We need the floor of a plug-in feeder bucket for a motor control centre. Datum: middle of its front edge, underside; x right, y back, z up, mm.

Cabinet guides: lips 364 apart, floors 376 apart. They steer it at y 146.5, z 19.

Back panel: front face at y 166, M5 screws from behind at x ±164.5, z 15.

Corner post: against the right side at x 178, M5 screw from the right at y 11, z 20.5.

Latch screw: axis along y at x −157, z 12; 8 shank at y 10, 3.8 pilot at y 48. Its pawl, at y 35 to 40, turns from lying rightward to pointing down, 27 long with a tail of 13 beyond the axis and its lower edge 10 below the axis as it lies, and needs a stop both ways. It can pull rearward with 280 N, 21 off the axis.

One hand pushes or pulls with 180 N at x −21, y −7, z 23.

Indoor use, 2,000 a year.

Guides, panel, post, latch and hand all meet this plate, so one blank of 2 mm S235, punched, bent and painted, forms every interface.

The handle, bent up 50 degrees, sets the steel: its two legs bend under 180 N. They are 10 mm wide and flare to 16 mm at the root. The worst section is 8 mm from the bend, where each leg is 11.4 mm wide: 180 x 16.1 / 15.2 = 190 MPa, below the 235 MPa yield. Straight 10 mm legs would see 180 x 22.2 / 13.3 = 300 MPa at the bend.

Side flanges 28.5 mm high carry the rear screw tabs and the post's thread. An ear folded out of each reaches x ±186, 4 mm behind the guide's lip and 2 mm short of its floor.

Two tabs bent up from one window hold the latch screw on both sides of the pawl, against its off-centre pull. The plate's face and the window's edge stop the pawl. M5 threads run in drawn collars.

The model, in FreeCAD:

```python
"""Bottom plate."""

from math import cos, radians, sin, tan

import FreeCAD as App
import Part
from FreeCAD import Vector

WIDTH = 356
DEPTH = 166
FRAME_T = 2
BEND_R = 1.6
BEND_ZONE = FRAME_T + BEND_R
RELIEF = 2
CORNER_R = 1
M4 = 4
M5 = 5
TAPPED_H = {M4: 1.6, M5: 2}  # collars drawn out of the sheet, which lengthen its threads to 0.9 and 0.8 diameters
FLANGE_H = 28.5
REAR_TAB_X, REAR_TAB_Z, REAR_TAB_CHAMFER = 157, 5.5, 6
CORNER_SCREW = (164.5, 15)  # x, z
POST_SCREW, SPARE_HOLE = (11, 20.5), 4.2  # y, z; the flange that carries no post has a plain hole there
EAR_Y, EAR_Z, EAR_W, EAR_OUT, EAR_WINDOW_Z = 146.5, 19, 13, 8, 22.5
TONGUE_X, TONGUE_W, TONGUE_L, TONGUE_ROOT_R, TONGUE_TIP_R = -155, 10, 26, 2, 4
HANDLE_X, HANDLE_W, HANDLE_L, HANDLE_BAR, HANDLE_R = -21, 104, 34, 10, 2
HANDLE_BEND_Y, HANDLE_NOTCH_Y, HANDLE_OPEN_Y, HANDLE_ANGLE = 12, 14.5, 17.5, 50
HANDLE_ROOT_W, HANDLE_ROOT_R = 16, 3  # each leg at the bend and behind it
HANDLE_FLARE, HANDLE_FLARE_R = (1.5, 10), 10  # it spreads to that width between these distances from the bend
FRONT_CORNER_R, FLANGE_CORNER_R = 10, 3
PLATE_SLOT, PLATE_SLOT_Y, PLATE_SLOTS_X = (12, 5), 12, (-119, -85.5, 43.5, 77)
PLATE_HOLES = ((95, 27, 11), (-67.5, 27, 11), (152.5, 43.5, 9.5), (-153, 121, 9.5))  # x, y, d
SLIT_Y, SLIT_W, SLITS_X = 36, 4, ((10, 26), (34.5, 86))
LATCH_X, LATCH_Y, LATCH_Z = -157, 10, 12  # the axis, on the tab's front face
LATCH_TAB_W, LATCH_TAB_HOLE = 15, 8.3
STEADY_Y, STEADY_W, STEADY_HOLE = 47.5, 10, 4.1  # a second tab behind the pawl carries the screw's pilot
LATCH_DROP = LATCH_Z - FRAME_T  # the pawl's lower edge bears this far from the axis, open and shut
LATCH_SLOT_Y, LATCH_SLOT_REACH = (28, 42), 30
FORWARD, REARWARD = Vector(0, -1, 0), Vector(0, 1, 0)


def front(y):
    """Sketch plane (x, z) at depth y, facing the front."""
    return App.Placement(Vector(0, y, 0), App.Rotation(Vector(1, 0, 0), 90))


def side(x):
    """Sketch plane (y, z) at x, facing right."""
    return App.Placement(Vector(x, 0, 0), App.Rotation(Vector(1, 1, 1), 120))


def level(z):
    return App.Placement(Vector(0, 0, z), App.Rotation())


def prism(face, height, plane=level(0)):
    """The face, drawn in (u, v), raised by height from the plane."""
    solid = face.extrude(Vector(0, 0, height))
    solid.Placement = plane
    return solid


def outline(*corners):
    """A polygon through (u, v) or (u, v, corner radius)."""
    points = [Vector(*c[:2]) for c in corners]
    bends = []  # start, middle and end of each corner
    for i, corner in enumerate(corners):
        point = points[i]
        if len(corner) == 2:
            bends.append((point, None, point))
            continue
        radius = corner[2]
        back = (points[i - 1] - point).normalize()
        on = (points[(i + 1) % len(points)] - point).normalize()
        angle = back.getAngle(on) / 2
        reach = radius / tan(angle)
        middle = point + (back + on).normalize() * (radius / sin(angle) - radius)
        bends.append((point + back * reach, middle, point + on * reach))
    edges = []
    for (start, middle, end), following in zip(bends, bends[1:] + bends[:1]):
        if middle is not None:
            edges.append(Part.Arc(start, middle, end).toShape())
        edges.append(Part.LineSegment(end, following[0]).toShape())
    return Part.Face(Part.Wire(edges))


def patch(u, v, radius=0):
    """A rectangle over the spans u and v."""
    rounded = (radius,) if radius else ()
    return outline((u[0], v[0], *rounded), (u[1], v[0], *rounded), (u[1], v[1], *rounded), (u[0], v[1], *rounded))


def slot(x, y, length, width):
    """A slot along y, centred on (x, y)."""
    r = width / 2
    reach = length / 2 - r
    a, b = Vector(x + r, y + reach), Vector(x - r, y + reach)
    c, d = Vector(x - r, y - reach), Vector(x + r, y - reach)
    return Part.Face(Part.Wire([
        Part.Arc(a, Vector(x, y + length / 2), b).toShape(),
        Part.LineSegment(b, c).toShape(),
        Part.Arc(c, Vector(x, y - length / 2), d).toShape(),
        Part.LineSegment(d, a).toShape(),
    ]))


def about(middle, width):
    return (middle - width / 2, middle + width / 2)


def bent(path, thickness, radius=BEND_R):
    """The section of a sheet that is bent along the middle line path, with that inner radius."""
    points = [Vector(*p) for p in path]
    ways = [(b - a).normalize() for a, b in zip(points, points[1:])]
    faces = {1: [], -1: []}
    for point, before, after in zip(points, ways[:1] + ways, ways + ways[-1:]):
        mitre = Vector(0, 0, 1).cross(before + after) * (thickness / 2 / (1 + before.dot(after)))
        turn = before.cross(after).z
        for hand, corners in faces.items():
            corner = point + mitre * hand
            rounded = (radius if turn * hand > 0 else radius + thickness,) if abs(turn) > 1e-6 else ()
            corners.append((corner.x, corner.y, *rounded))
    return outline(*faces[-1], *reversed(faces[1]))


def edges_at(shape, middle):
    return [e for e in shape.Edges if e.CenterOfMass.distanceToPoint(middle) < 1e-3]


def tapped_collar(part, d, place, way):
    """Gives the part a thread d through the frame's sheet and through a collar that stands on the face at place."""
    collar = Part.makeCylinder((d + FRAME_T) / 2, TAPPED_H[d], place, way)
    thread = Part.makeCylinder(d / 2, FRAME_T + TAPPED_H[d], place - way * FRAME_T, way)
    return part.fuse(collar).cut(thread)


handle_angle = HANDLE_ANGLE
post_side = 1

half, mid = WIDTH / 2, FRAME_T / 2
flat = half - BEND_ZONE
notch = about(HANDLE_X, HANDLE_W + 2 * RELIEF)
opening, roots = about(HANDLE_X, HANDLE_W - 2 * HANDLE_BAR), about(HANDLE_X, HANDLE_W - 2 * HANDLE_ROOT_W)
tongue = about(TONGUE_X, TONGUE_W)
slope = Vector(-cos(radians(handle_angle)), sin(radians(handle_angle)))
knee = Vector(HANDLE_BEND_Y, mid)

plate = prism(outline((-flat, 0), (tongue[0], 0, TONGUE_ROOT_R), (tongue[0], -TONGUE_L, TONGUE_TIP_R),
                      (tongue[1], -TONGUE_L, TONGUE_TIP_R), (tongue[1], 0, TONGUE_ROOT_R),
                      (notch[0], 0, FRONT_CORNER_R), (notch[0], HANDLE_NOTCH_Y), (notch[1], HANDLE_NOTCH_Y),
                      (notch[1], 0, FRONT_CORNER_R), (flat, 0), (flat, DEPTH), (-flat, DEPTH)), FRAME_T)
cuts = [prism(slot(x, PLATE_SLOT_Y, *PLATE_SLOT), FRAME_T) for x in PLATE_SLOTS_X]
cuts += [Part.makeCylinder(d / 2, FRAME_T, Vector(x, y, 0)) for x, y, d in PLATE_HOLES]
cuts += [prism(patch(span, about(SLIT_Y, SLIT_W)), FRAME_T) for span in SLITS_X]
cuts.append(prism(patch(roots, (0, HANDLE_OPEN_Y), HANDLE_ROOT_R), FRAME_T))
cuts += [Part.makeCylinder(RELIEF / 2, FRAME_T, Vector(x, HANDLE_NOTCH_Y, 0)) for x in about(HANDLE_X, HANDLE_W + RELIEF)]
cuts.append(prism(patch(about(LATCH_X, 2 * LATCH_DROP), (LATCH_Y - BEND_ZONE, STEADY_Y + FRAME_T + BEND_ZONE)), FRAME_T))
cuts.append(prism(patch((LATCH_X, LATCH_X + LATCH_SLOT_REACH), LATCH_SLOT_Y), FRAME_T))
for tool in cuts:
    plate = plate.cut(tool)

# side flanges, each with its rear screw tab and guide ear
for s in (-1, 1):
    wall = s * (half - mid)
    flange = prism(bent([(s * (flat - 1), mid), (wall, mid), (wall, FLANGE_H)], FRAME_T),
                   DEPTH - REAR_TAB_Z, front(DEPTH - REAR_TAB_Z))
    flange = flange.makeFillet(FLANGE_CORNER_R, edges_at(flange, Vector(wall, 0, FLANGE_H)))
    tab = prism(bent([(wall, DEPTH - 2 * BEND_ZONE), (wall, DEPTH - mid), (s * REAR_TAB_X, DEPTH - mid)], FRAME_T),
                FLANGE_H - REAR_TAB_Z, level(REAR_TAB_Z))
    tab = tab.makeChamfer(REAR_TAB_CHAMFER, edges_at(tab, Vector(s * REAR_TAB_X, DEPTH - mid, FLANGE_H)))
    window = prism(patch((s * flat, s * half), about(EAR_Y, EAR_W + 2 * RELIEF)), EAR_WINDOW_Z)
    ear = prism(bent([(wall, FLANGE_H), (wall, EAR_Z), (s * (half + EAR_OUT), EAR_Z)], FRAME_T),
                EAR_W, front(EAR_Y + EAR_W / 2))
    plate = plate.fuse(flange).fuse(tab).cut(window).fuse(ear)
    plate = tapped_collar(plate, M5, Vector(s * CORNER_SCREW[0], DEPTH - FRAME_T, CORNER_SCREW[1]), FORWARD)
plate = tapped_collar(plate, M5, Vector(post_side * (half - FRAME_T), *POST_SCREW), Vector(-post_side, 0, 0))
plate = plate.cut(Part.makeCylinder(SPARE_HOLE / 2, FRAME_T, Vector(-post_side * half, *POST_SCREW), Vector(post_side, 0, 0)))

# the latch's two tabs, bent up from the ends of its window
for y, root, width, hole in ((LATCH_Y, -BEND_ZONE, LATCH_TAB_W, LATCH_TAB_HOLE), (STEADY_Y, FRAME_T + BEND_ZONE, STEADY_W, STEADY_HOLE)):
    tab = prism(bent([(y + root, mid), (y + mid, mid), (y + mid, LATCH_Z)], FRAME_T), width, side(LATCH_X - width / 2))
    axis = Vector(LATCH_X, y, LATCH_Z)
    tab = tab.fuse(Part.makeCylinder(width / 2, FRAME_T, axis, REARWARD))
    tab = tab.cut(Part.makeCylinder(hole / 2, FRAME_T, axis, REARWARD))
    plate = plate.fuse(tab)

# pull handle: the legs' roots through the bend, then the flared legs and the bar
near, far = HANDLE_FLARE
for x in about(HANDLE_X, HANDLE_W - HANDLE_ROOT_W):
    plate = plate.fuse(prism(bent([(HANDLE_NOTCH_Y, mid), knee, knee + slope * near], FRAME_T),
                             HANDLE_ROOT_W, side(x - HANDLE_ROOT_W / 2)))
(left, right), grip = about(HANDLE_X, HANDLE_W), HANDLE_BAR - HANDLE_L
handle_plane = App.Placement(Vector(0, HANDLE_BEND_Y, mid), App.Rotation(Vector(1, 0, 0), -handle_angle))
handle = prism(outline((left, -near), (left, -HANDLE_L, HANDLE_R), (right, -HANDLE_L, HANDLE_R), (right, -near),
                       (roots[1], -near), (opening[1], -far, HANDLE_FLARE_R), (opening[1], grip, CORNER_R),
                       (opening[0], grip, CORNER_R), (opening[0], -far, HANDLE_FLARE_R), (roots[0], -near)),
               FRAME_T, handle_plane * level(-mid))
plate = plate.fuse(handle)

result = plate.removeSplitter()
Part.show(result)
```
